- Where: the rear end of a permanent-magnet rotor core. The plate carries the core on the shaft and takes its torque there.
- Datum: the core's last sheet, z = 0, rearward positive; shaft axis.
- Shaft: carbon steel, plain ground seat of 30.05 mm from z = 0 to 5.5, no key.
- Eight 5 mm rods on a 64 mm circle, evenly spaced, run through the core and end at z = 6. They bring the torque.
- Magnets: their ends lie 0.5 mm from the plate, between radii 17.5 and 37. It must not short their flux.
- Stator bore 80 mm; the rotor passes through it at assembly.
- Balance: each end must take corrections of 25 g mm or more, at any angle, without cutting the core.
- Duty: 18 N m peak both ways, 2,000 rpm, up to about 90 C.
- Yearly number: 10,000.

The magnets end 0.5 mm from the plate, so it has to be non-magnetic: stainless steel 304, blanked from 6 mm sheet and then bored and drilled. At 76 mm across it clears the stator bore by 2 mm all round.

With no key, the plate is shrunk on. A 30 H6 bore on the 30.05 seat gives up to about 140 MPa over 5 mm of contact, with slight yielding at the bore, and 0.12 x 140 x pi x 30^2 / 2 x 5 holds up to about 119 N m. Tolerances can take 0.018 mm of the fit, and stainless steel's greater growth another 0.012 when warm. The 0.02 left still holds nearly 50 N m, before some loss to the holes, against 18.

The rods are bonded into eight 5 mm holes, placed within 0.03 mm. Eight M4 threads lie between them on the same circle. A short screw and washer there add about 50 g mm, so the rotor is balanced by adding weight.

The part in build123d (millimetres):

```python
"""Rear end plate."""

from math import cos, radians, sin
from build123d import *

LEAD_IN = 0.5
POLES = 8
ROD_D = 5
ROD_CIRCLE = 64
ROD_ANGLE = 180 / POLES
PLATE_D = 76
PLATE_T = 6
REAR_PLATE_BORE = 30


def polar(radius, degrees):
    return radius * cos(radians(degrees)), radius * sin(radians(degrees))


def ring_of(circle, start, count=4):
    """Evenly spaced places on a circle of that diameter."""
    return [polar(circle / 2, start + 360 / count * k) for k in range(count)]


def outline(*corners):
    """A polygon from (x, y) corners; a third number rounds that corner."""
    with BuildSketch() as sketch:
        points = [c[:2] for c in corners]
        area = sum(a[0] * b[1] - a[1] * b[0] for a, b in zip(points, points[1:] + points[:1]))
        Polygon(*(points if area > 0 else points[::-1]), align=None)
        for x, y, radius in (c for c in corners if len(c) == 3):
            fillet(sketch.vertices().sort_by_distance((x, y, 0))[0], radius)
    return sketch.sketch


def section(*corners):
    """A half section from (radius, z) corners, to be revolved about Z."""
    return Plane.XZ * outline(*corners)


bore = REAR_PLATE_BORE

with BuildPart() as plate:
    revolve(section((bore / 2 + LEAD_IN, 0), (PLATE_D / 2, 0), (PLATE_D / 2, PLATE_T), (bore / 2, PLATE_T), (bore / 2, LEAD_IN)), Axis.Z)
    with Locations(*ring_of(ROD_CIRCLE, ROD_ANGLE, POLES)):
        Hole(ROD_D / 2)
    with Locations(*ring_of(ROD_CIRCLE, 0, POLES)):
        Hole(4 / 2)

result = plate.part
```
